Between a motor pinion and a floor rack, this wheel passes on the drive of a rail-borne show figure. Its fixed axle lies 50 mm above the rack's pitch line; the pinion, 30 teeth and 16 mm wide, turns 80 mm behind the axle at the same height. Both are module 2 with 20° pressure angle, and the rack is 20 mm wide. The wheel runs on one 6201 bearing, 12 x 32 x 10 mm, held on the axle between a 16 mm shoulder and a clip at the free end. It is slid on from that end after the figure stands on its track. The stalled motor puts 600 N on the teeth, in both directions. The mesh is covered but dusty; 20 are needed a year.

The distances settle the gear: 50 mm to the rack and 80 to a pinion of 30 mm pitch radius both ask for a 100 mm pitch circle, so 50 teeth. A face width of 14 mm stays within both neighbours' teeth even when the wheel sits a millimetre to one side.

At stall, tooth bending is about 600 / (14 x 2 x 0.41) = 52 MPa, reversing, which plain C45 carries without hardening. The two meshes load the bearing with under 1.2 kN.

The blank is turned, then hobbed on its bearing seat so that the teeth run true to the bore. The seat is 31.98 mm across and 10 deep, open toward the free end, and the outer ring is set with retaining compound. Behind it a 4 mm lip with a 27 mm bore stops the outer ring and clears the axle's shoulder. Tooth thickness allows 0.2 mm backlash for the pair.

CAD program (CadQuery, mm):

```python
"""Idler."""

import math
import cadquery as cq

MODULE, PRESSURE, BACKLASH = 2, 20, 0.2
IDLER_TEETH = 50
IDLER_W = 14
BEARING_D = 32
BEARING_W = 10
BEARING_LIP_D = 27
BEARING_SEAT_D = BEARING_D - 0.02
PITCH_LENGTH = math.pi * MODULE


def polar(length, angle):
    return length * math.cos(math.radians(angle)), length * math.sin(math.radians(angle))


def turned(profile):
    """A closed profile of (diameter, z) about z."""
    return (
        cq.Workplane("XZ")
        .polyline([(d / 2, z) for d, z in profile])
        .close()
        .revolve(360, (0, 0, 0), (0, 1, 0))
    )


def bearing_bore(width):
    """The seat of a 6201 under the face at z = width, and the lip behind it."""
    return [
        (BEARING_SEAT_D + 1, width),
        (BEARING_SEAT_D, width - 0.5),
        (BEARING_SEAT_D, width - BEARING_W),
        (BEARING_LIP_D, width - BEARING_W),
        (BEARING_LIP_D, 0),
    ]


def gear_outline(teeth):
    """Involute teeth; one points along +x."""
    pitch, pressure = MODULE * teeth / 2, math.radians(PRESSURE)
    base, root, tip = pitch * math.cos(pressure), pitch - 1.25 * MODULE, pitch + MODULE
    half = (PITCH_LENGTH - BACKLASH) / 4 / pitch + math.tan(pressure) - pressure
    radii = [max(base, root) + (tip - max(base, root)) * (k / 4) ** 1.5 for k in range(5)]
    flank = [(r, math.degrees(half - math.tan(a := math.acos(min(base / r, 1))) + a)) for r in radii]
    step = 360 / teeth

    outline = cq.Workplane("XY").moveTo(*polar(root, -flank[0][1]))
    for k in range(teeth):
        middle = k * step
        rising = [polar(r, middle - a) for r, a in flank]
        falling = [polar(r, middle + a) for r, a in reversed(flank)]
        outline = (
            outline.spline(rising[1:], includeCurrent=True)
            .threePointArc(polar(tip, middle), falling[0])
            .spline(falling[1:], includeCurrent=True)
            .threePointArc(polar(root, middle + step / 2), polar(root, middle + step - flank[0][1]))
        )
    return outline.close()


gear = gear_outline(IDLER_TEETH).extrude(IDLER_W)
gear = gear.cut(turned([(0, IDLER_W), *bearing_bore(IDLER_W), (0, 0)]))

result = gear
```
